A floor robot's dust cup drops into a well from above. Four of these parts hold it down by its lid, and the owner pulls it out by hand every day.

Datum: the well's wall at x = 0, x pointing away from the cup, z measured from the floor.

- The lid's edge stands at x = -0.7. Its shelf, 8.5 mm wide, lies at z = 88.2 when seated.
- The lid arrives and leaves straight along z.
- The wall has a window from z = 74 to 92.1, 10.5 mm wide at the bottom and 8.6 mm at the top.
- Below the window the back of the wall lies at x = -2.8, and the space from there to the boss is free.
- Behind the wall a 6 mm boss ends at z = 71, at x = 10, with a pilot hole for a 2.9 mm thread-forming screw driven from below.
- Gaskets push the cup up with 3.2 N, shared by the four.
- Each part must let go below 4 N.
- No adjustment at assembly.
- 120,000 a year.

The part has to be a spring and a hook at once, and flex daily, so I mould it in acetal as one L-shaped piece. A 2 mm foot takes the screw. From it rises a leaf 1.6 mm thick and 7.5 mm wide, which bends over about 17 mm up to the shelf.

The nose reaches 1.9 mm past the wall. Its holding face slopes at 48° from level, so the leaf is still bent by 0.6 mm with the lid seated and takes up height errors. The leaf alone gives about 4.1 N/mm, but the foot bends too, over the 5.1 mm between leaf and boss, which leaves 2.8 N/mm; and the lid's upward push, 2.4 mm ahead of the leaf, helps to bend both. With a friction of 0.2 the catch holds with about 1.3 N against the 0.8 N needed, and lets go at about 3.1 N with a strain of 0.6 %. A leaf of 1.2 mm would hold with only about 0.7 N, 0.1 N short. Acetal kept bent loses about half its force over months; the lid then rises by some 0.2 mm, until the ramp balances the gaskets.

The lead-in leans 40° from upright and begins behind the wall, so the descending lid always meets a ramp. But the screw can turn the catch until the leaf meets the window's side, which swings the nose 0.7 mm sideways, and the shelf would leave a nose as wide as the leaf only 0.5 mm. So the nose is 6.5 mm wide ahead of the wall, which gives it 1 mm on each side. The mould parts at mid-width, and one slide forms the screw hole.

The part in CadQuery (millimetres):

```python
"""Cup catch. A leaf with a ramped nose that presses the lid down. Origin on the well's wall, at floor level."""

import math
import cadquery as cq

THIN_WALL = 2  # inner mouldings
DRAFT = 0.7
CLEAR_D = 3.2
LID_PLAY = 0.7
CATCH_W = 7.5
CATCH_NOSE_W = 6.5  # ahead of the wall: room on the lid's shelf if the catch turns on its screw
CATCH_T = 1.6
CATCH_FOOT_Z = 69
CATCH_SCREW = 10
SHELF_Z = 88.2
CATCH_REACH, CATCH_PRELOAD = 1.9, 0.6  # nose from the well's wall; flex with the cup seated
CATCH_RAMP, CATCH_LEAD = 48, 40  # degrees: the holding face from level, the lead-in from upright
CATCH_WINDOW_Z = 92.1


def lean(height, angle=DRAFT):
    """How far a drafted face moves over that height."""
    return abs(height) * math.tan(math.radians(angle))


face, foot, tip, top = 0.3, CATCH_FOOT_Z + THIN_WALL, -CATCH_REACH, CATCH_WINDOW_Z - 0.5
back, touch = face + CATCH_T, -LID_PLAY - CATCH_PRELOAD
nose, root = SHELF_Z + lean(touch - tip, CATCH_RAMP), SHELF_Z - lean(face - touch, CATCH_RAMP)
side = [
    (face, CATCH_FOOT_Z),
    (CATCH_SCREW + 4, CATCH_FOOT_Z),
    (CATCH_SCREW + 4, foot),
    (back + 0.8, foot),
    (back, foot + 0.8),
    (back, top),
    (tip + lean(top - nose - 0.2, CATCH_LEAD), top),
    (tip, nose + 0.2),
    (tip, nose),
    (face, root),
]
ahead = (  # all that lies ahead of the wall
    cq.Workplane("ZX", origin=(0, -CATCH_W, 0))
    .center(SHELF_Z, -5)
    .rect(20, 10)
    .extrude(CATCH_W - CATCH_NOSE_W / 2, taper=DRAFT)
)
screw_hole = cq.Workplane("XY").center(CATCH_SCREW, 0).circle(CLEAR_D / 2).extrude(top)
catch = (
    cq.Workplane("XZ")
    .polyline(side)
    .close()
    .extrude(CATCH_W / 2, taper=DRAFT)
    .cut(ahead)
    .mirror("XZ", union=True)
    .cut(screw_hole)
)

result = catch
```
